We need the front wall of a band saw's box-shaped base, 150 a year. Measure x from the saw's pivot axis and z from the floor.

- The base runs from x = -870 to 470. Its floor sheet has its underside at z = 68 and its top at 73.
- The deck's underside is at z = 432. Right of x = 176 the deck runs forward over the wall. Left of that, the wall passes the deck's edge and ends under a drip tray at z = 489.
- A hydraulic power pack, 480 wide and centred on x = -257, stands on the floor and reaches z = 411. It must come out forwards, lifted by 8.
- A cover over that way out takes four M5 screws at x = -257 ± 261, z = 276 ± 184.
- A round port of 136 is centred at (330, 312).

The wall may carry 5 kN from the deck. It gets wet with coolant.

The wall is mostly an outline with two openings, so I laser-cut it from 5 mm S235. It is welded into the base and painted with it. The top edge steps from 432 to 489 at x = 176, to follow the deck and the tray.

The power pack's opening is 494 wide, 7 more than the pack on each side. Its sill is at z = 79 and its top at 428. Lifted by 8, the pack passes 2 above the sill and 9 below the top. The sill also leaves a strip of wall standing above the floor sheet.

The cover's screws sit 14 outside the opening, in M5 threads cut straight into the plate; 5 mm gives six turns.

The strip above the power pack's opening is the weakest place, 61 high and held at both ends: 5,000 x 494 / 8 / (5 x 61² / 6) = 100 N/mm², which S235 bears. The edges of both openings are broken, because hands reach through them.

The model, in CadQuery:

```python
"""Front wall, lying flat on its inner face: y is the height above the floor, and z runs through the plate's thickness."""

import cadquery as cq

BASE_L = -870
BASE_R = 470
BASE_Z = 68
WALL = 5
TRAY_T = 3
FLOOR_Z = BASE_Z + WALL
DECK_Z, DECK_T = 440, 8
DECK_UNDER = DECK_Z - DECK_T
TRAY_Z = 492
TRAY_UNDER = TRAY_Z - TRAY_T
PAN_L = 176
PANEL = (-257, 276)
PANEL_W = 554
PANEL_HOLES = [(x, z) for x in (-261, 261) for z in (-184, 184)]
PORT, PORT_D = (330, 312), 136

wall = (
    cq.Workplane("XY")
    .polyline([(BASE_L, BASE_Z), (BASE_R, BASE_Z), (BASE_R, DECK_UNDER), (PAN_L, DECK_UNDER), (PAN_L, TRAY_UNDER), (BASE_L, TRAY_UNDER)])
    .close()
    .extrude(WALL)
)

# the power pack's way out
opening = (
    cq.Workplane("XY")
    .box(PANEL_W - 60, DECK_UNDER - 4 - (FLOOR_Z + 6), WALL, centered=(True, False, False))
    .edges("|Z")
    .fillet(5)
    .translate((PANEL[0], FLOOR_Z + 6, 0))
)
wall = wall.cut(opening)

wall = (
    wall.faces(">Z")
    .workplane(origin=(0, 0, 0))
    .center(*PANEL)
    .pushPoints(PANEL_HOLES)
    .hole(5)
)
wall = (
    wall.faces(">Z")
    .workplane(origin=(0, 0, 0))
    .pushPoints([PORT])
    .hole(PORT_D)
)

result = wall
```
